A drone's power button passes the finger's push to a switch on the board below, and shows by a ring of light that the power is on. Heights are from the board's top face.
- The switch's plunger is 3.5 mm across and ends at 7.0 mm. It needs 1.6 N and moves 0.25 mm. The switch's body ends at 3.5 mm.
- The cover above has a round hole of 9.9 mm. Its inner face is at 13.8 mm, where the hole flares to 11.0 mm. Its outer surface slopes down toward the nose, and is at 16.6 mm over the hole's middle and at 16.2 mm at the hole's front edge.
- An opaque cap, 7.0 mm across and 1.0 mm thick, sits in the middle of the button's top. Light from a lamp on the board must show round it.
- The button must not fall out, stand proud of the cover while the drone is upright, or hold the switch down at any tolerance.
- Quantity: 100,000 a year.

Light has to come through the button itself, so it is moulded in translucent polycarbonate.

A cup at its foot, 3.7 mm in bore and 2.8 mm deep, sits over the plunger and keeps the button upright. The head is 9.5 mm across, 0.2 mm clear of the hole a side, and ends at 15.85 mm, 0.75 mm below the cover's surface at its middle and 0.35 mm below it at the hole's front edge. A head that ended at 16.2 mm would be only level with the cover at that edge, and a switch 0.35 mm too tall would leave it about 0.3 mm proud there. At 15.85 mm, such a switch only brings it level.

A 12 mm flange is wider than the flared hole and keeps the button in. It rests 0.35 mm below the cover's inner face. Without that gap, a tall switch or a low cover would keep the switch pressed.

The cap lies in a pocket 7.2 mm across, which leaves a ring about 1 mm wide to glow. The middle is cored from above down to a 1.2 mm floor over the plunger. The mould parts at the flange, so both hollows pull straight.

CAD program (FreeCAD, mm):

```python
"""Power button."""

import FreeCAD as App
import Part
from FreeCAD import Vector

WALL = 1.2
RIB = 1.1
BUTTON_D = 9.5
BUTTON_TOP = 48.85  # below the hole's front edge by the float, so that a tall switch can't lift it proud
BUTTON_SEAT = 46.8
CAP_D, CAP_T = 7.0, 1.0
BUTTON_FLOAT = 0.35  # under its seat, so that no stack of tolerances holds the switch down
BUTTON_FLANGE, CUP_D, CUP_BORE, CUP_DEEP = 12, 5.7, 3.7, 2.8  # the button's cup sits over the switch's plunger
BOARD_Z = 32
BOARD_T = 1.0
BOARD_TOP = BOARD_Z + BOARD_T
SWITCH_H = 7


def make_power_button():
    """Translucent: the lamp on the board lights the ring round its cap. The board's top face is at z = 33."""
    radius, foot, flange = BUTTON_D / 2, BOARD_TOP + SWITCH_H, BUTTON_SEAT - BUTTON_FLOAT
    cup, bore, ledge = CUP_D / 2, CUP_BORE / 2, CAP_D / 2 - 0.6
    points = [
        (0, foot),
        (bore - 0.03, foot),
        (bore, foot - CUP_DEEP + 0.3),
        (bore + 0.3, foot - CUP_DEEP),
        (cup, foot - CUP_DEEP),
        (cup + 0.1, flange - RIB),
        (BUTTON_FLANGE / 2, flange - RIB),
        (BUTTON_FLANGE / 2 - 0.05, flange),
        (radius, flange),
        (radius - 0.05, BUTTON_TOP - 0.2),
        (radius - 0.25, BUTTON_TOP),
        (CAP_D / 2 + 0.1, BUTTON_TOP),
        (CAP_D / 2 + 0.05, BUTTON_TOP - CAP_T),
        (ledge, BUTTON_TOP - CAP_T),
        (ledge - 0.05, flange),
        (cup - RIB + 0.05, flange),
        (cup - RIB - 0.05, foot + WALL),
        (0, foot + WALL),
        (0, foot),
    ]
    profile = Part.Face(Part.makePolygon([Vector(x, 0, z) for x, z in points]))
    return profile.revolve(Vector(0, 0, 0), Vector(0, 0, 1), 360)


result = make_power_button()
Part.show(result)
```
